- Carries the rubber tyre of a sewer crawler and passes the drive from the hub to it. 1,200 a year.
- Datum: the hub's outer face. The hub is 41.94 mm across and reaches 7.5 mm back from that face.
- On a 30 mm circle the hub has two M6 threads opposite each other and, at 90 degrees to them, two 5 mm pins standing 4.5 mm proud. An 8.5 mm screw head in the middle stands 4 mm proud.
- The tyre is 130 mm over its crown, 118 mm at its inner edge 10 mm behind the datum, and 107 mm at its outer edge 13 mm ahead of it.
- The tractor's side wall lies 13 mm behind the datum.
- Torque up to 3.3 N m; at worst the crawler's whole weight, 103 N, on one wheel.
- Sewage and grit. Crews change wheels in the van, so the screw heads must stay out of the pipe wall's way.

The tyre must neither turn nor roll off, and the disc must sit true on its hub. I turn it from 6061 and anodise it.

A 42 mm recess fits over the hub and centres the wheel. Its floor is the seat, with 4 mm of metal between it and the wells for screws and pins. The two pins take the torque: 3.3 N m over two pins at 15 mm is 110 N each, or 5.5 MPa on 5 × 4 mm, so the screws only clamp. Their heads sink into 11 mm wells with widened mouths, well behind the outer face. A 9 mm centre hole clears the hub's screw.

For the tyre, the rim tapers from 104 to 92 mm between a 118 mm flange inside and a 98 mm lip outside. The rubber is bonded there and also caught between the two edges, so a side load doesn't rest on the bond alone.

The inner face ends 12.5 mm behind the seat, 0.5 mm short of the tractor's wall.

The model, in CadQuery:

```python
"""Wheel disc. Z runs outward from its inner face; the datum, the hub's outer face, lies at Z = 12.5 (WHEEL_SEAT).
HUB_AT and WHEEL_AT are measured from the middle of the tractor to the inner faces of hub and disc."""

import cadquery as cq

CLEAR = {1.6: 1.8, 2: 2.2, 2.5: 2.7, 3: 3.4, 4: 4.5, 5: 5.5, 6: 6.6}  # ISO 273 clearance holes
HUB_AT = 44.5
HUB_D = 42
HUB_T = 7.5
WHEEL_AT = 39.5
WHEEL_W = 26.5
FLANGE_R = 59
FACE_R = 49
WHEEL_SEAT = HUB_AT + HUB_T - WHEEL_AT
WHEEL_PCD, WELL_D, WELL_FLOOR, WELL_MOUTH = 30, 11, 16.5, (15, 12)
RIM = [(52, 2.5), (46, 21), (46, 24)]
WHEEL_DISC = [(HUB_D / 2 + 1, 0), (FLANGE_R - 0.4, 0), (FLANGE_R, 0.4), (FLANGE_R, 2.5), *RIM, (FACE_R, 24), (FACE_R, WHEEL_W - 0.6), (FACE_R - 0.6, WHEEL_W), (5, WHEEL_W), (4.5, WHEEL_W - 0.5), (4.5, WHEEL_SEAT), (HUB_D / 2, WHEEL_SEAT), (HUB_D / 2, 1)]

screws = [(s * WHEEL_PCD / 2, 0) for s in (1, -1)]
pins = [(0, s * WHEEL_PCD / 2) for s in (1, -1)]

piece = cq.Workplane("XZ").polyline(WHEEL_DISC).close().revolve(360, (0, 0, 0), (0, 1, 0))
for mouths, d, mouth in zip((screws, pins), (CLEAR[6], 5.1), WELL_MOUTH):
    piece = (
        piece.faces(">Z").workplane(origin=(0, 0, WHEEL_W))
        .pushPoints(mouths).cskHole(WELL_D, mouth, 90, depth=WHEEL_W - WELL_FLOOR)
        .pushPoints(mouths).hole(d, WHEEL_W)
    )

result = piece
```
